We need the head block of a hydraulic balancing cylinder, 1,500 a year. It joins the barrel, the rod's gland, two gas accumulators, a gauge and a filling valve at up to 250 bar.

The datum is the block's front face, on the cylinder's axis. The barrel, 70 mm outside and 56 inside, is steel and must be joined for good, with its end 50 mm behind the face. The gland enters from the front: a 43.94 mm spigot, 26 mm long, sealed by a 3 mm O-ring in a groove 39.2 mm across, with four M8 screws on a 68 mm circle. The rod is 28 mm thick.

The accumulators are 120 mm across and screw in with M18 × 1.5, sealing on a flat face. They must lie back beside the barrel, one above and one below, because the robot's link moves in front. Gauge and valve have M10 × 1 threads and must be reached from one side.

The oil creeps between the barrel and its bore, so at 250 bar it pushes the head off the barrel over the whole 70.1 mm bore less the rod, with 3,244 mm² × 25 = 81 kN. A weld round the barrel carries that, so the block is weldable S355, sawn from flat bar and milled: 75 mm long, 210 high and 90 wide.

The barrel sits 25 mm deep in a 70.1 mm bore. Ahead of it a 44 mm chamber takes the gland. The gland's O-ring stands 39.2 + 6 = 45.2 mm across, and a plain 0.4 mm chamfer, which opens the mouth to only 44.8 mm, would cut it as it enters. So the mouth has a smooth lead-in at 20° to the axis, 3 mm long, which opens it to 46.2 mm. The walls beside the chamber are 23 mm thick and see 25 × 44 / 46 = 24 MPa. Those beside the barrel's bore are only 10 mm thick, and the oil that creeps in there loads them with 25 × 70.1 / 19.9 = 88 MPa, under a third of the steel's yield.

Vessels lying straight back would need their ports at least 35 + 60 = 95 mm from the axis. Two rear corners cut at 26° splay them outward instead, and the ports move in to 78 mm.

A 9 mm gallery is drilled from top and bottom into the chamber, just behind the gland's end. The 6 mm ways from the accumulators and the 5 mm ways from gauge and valve, both on one side, run straight into it. Its two outer ends are tapped M10 × 1 for plugs.

CAD program (CadQuery, mm):

```python
"""Manifold. The origin lies on the cylinder's axis, 455 mm behind the block's front face; +X points forward and +Z up."""

import math
import cadquery as cq

X, Y, Z = cq.Vector(1, 0, 0), cq.Vector(0, 1, 0), cq.Vector(0, 0, 1)


def toward(angle, axis=Y):
    """The unit vector at an angle round an axis: from +X to +Y round Z, from +X to +Z round Y, from +Y to +Z round X."""
    u, v = (Y, Z) if axis == X else (X, Z) if axis == Y else (X, Y)
    return u * math.cos(math.radians(angle)) + v * math.sin(math.radians(angle))


def ring(centre, axis, circle, angles):
    return [centre + toward(a, axis) * (circle / 2) for a in angles]


CORNERS = [45, 135, 225, 315]
BARREL_WIDE, BARREL_END = 70, 405
MANIFOLD_FROM, MANIFOLD_TO, MANIFOLD_HALF, MANIFOLD_WIDE, SPLAY, SPLAY_FROM, GALLERY = 380, 455, 105, 90, 26, 50, 424
GAUGE_PORTS = [cq.Vector(GALLERY, -MANIFOLD_WIDE / 2, z) for z in (82, -50)]
CHAMBER, GLAND_CIRCLE = 44, 68
CHAMBER_LEAD, LEAD_ANGLE = 3, 20  # a smooth cone, wider at its mouth than the gland's O-ring, which stands 45.2 across


def seat(d, mouth, floor, lead=0.4, long=0):
    """A bored seat along X with a lead-in, at 45 degrees unless its length is given."""
    way = math.copysign(1, floor - mouth)
    return (
        cq.Workplane("XY")
        .polyline([
            (mouth - way, 0),
            (mouth - way, d / 2 + lead),
            (mouth, d / 2 + lead),
            (mouth + way * (long or lead), d / 2),
            (floor, d / 2),
            (floor, 0),
        ])
        .close()
        .revolve(360, (0, 0), (1, 0))
    )


def drill(body, spots, out, d, depth, pitch=0, through=False):
    """Drills like holes at spots on a face which looks toward out. A blind thread, given by its pitch, is drilled three pitches deeper."""
    r, clear = d / 2, 2
    if through:
        profile = [(r, -depth - clear), (0, -depth - clear)]
    elif pitch:
        core, drilled = r - pitch / 2, depth + 3 * pitch
        profile = [(r, -depth), (core, -depth), (core, -drilled), (0, -drilled - 0.6 * core)]
    else:
        profile = [(r, -depth), (0, -depth - 0.6 * r)]
    tool = cq.Workplane("XZ").polyline([(0, 0), (r, 0), *profile]).close().revolve(360, (0, 0), (0, 1)).val()
    for spot in spots:
        body = body.cut(cq.Workplane(obj=tool.moved(cq.Plane(origin=spot, normal=out).location)))
    return body


lean = (MANIFOLD_HALF - SPLAY_FROM) * math.tan(math.radians(SPLAY))
manifold = (
    cq.Workplane("XZ")
    .polyline([
        (MANIFOLD_FROM, -SPLAY_FROM),
        (MANIFOLD_FROM + lean, -MANIFOLD_HALF),
        (MANIFOLD_TO, -MANIFOLD_HALF),
        (MANIFOLD_TO, MANIFOLD_HALF),
        (MANIFOLD_FROM + lean, MANIFOLD_HALF),
        (MANIFOLD_FROM, SPLAY_FROM),
    ])
    .close()
    .extrude(MANIFOLD_WIDE / 2, both=True)
    .cut(seat(BARREL_WIDE + 0.1, MANIFOLD_FROM, BARREL_END))
    .cut(seat(CHAMBER, MANIFOLD_TO, BARREL_END, lead=CHAMBER_LEAD * math.tan(math.radians(LEAD_ANGLE)), long=CHAMBER_LEAD))
)

# threads
manifold = drill(manifold, ring(X * MANIFOLD_TO, X, GLAND_CIRCLE, CORNERS), X, 8, 18, pitch=1.25)
manifold = drill(manifold, GAUGE_PORTS, Y * -1, 10, 12, pitch=1)
for s in (1, -1):
    port = cq.Vector(MANIFOLD_FROM, 0, s * SPLAY_FROM) + toward(s * (90 - SPLAY)) * 31
    manifold = drill(manifold, [port], toward(180 - s * SPLAY), 18, 16, pitch=1.5)
    manifold = drill(manifold, [cq.Vector(GALLERY, 0, s * MANIFOLD_HALF)], Z * s, 10, 10, pitch=1)

# oil ways
manifold = drill(manifold, GAUGE_PORTS, Y * -1, 5, MANIFOLD_WIDE / 2)
for s in (1, -1):
    port = cq.Vector(MANIFOLD_FROM, 0, s * SPLAY_FROM) + toward(s * (90 - SPLAY)) * 31
    manifold = drill(manifold, [port], toward(180 - s * SPLAY), 6, 34)
for s in (1, -1):
    manifold = drill(manifold, [cq.Vector(GALLERY, 0, s * MANIFOLD_HALF)], Z * s, 9, 85, through=True)

result = manifold
```
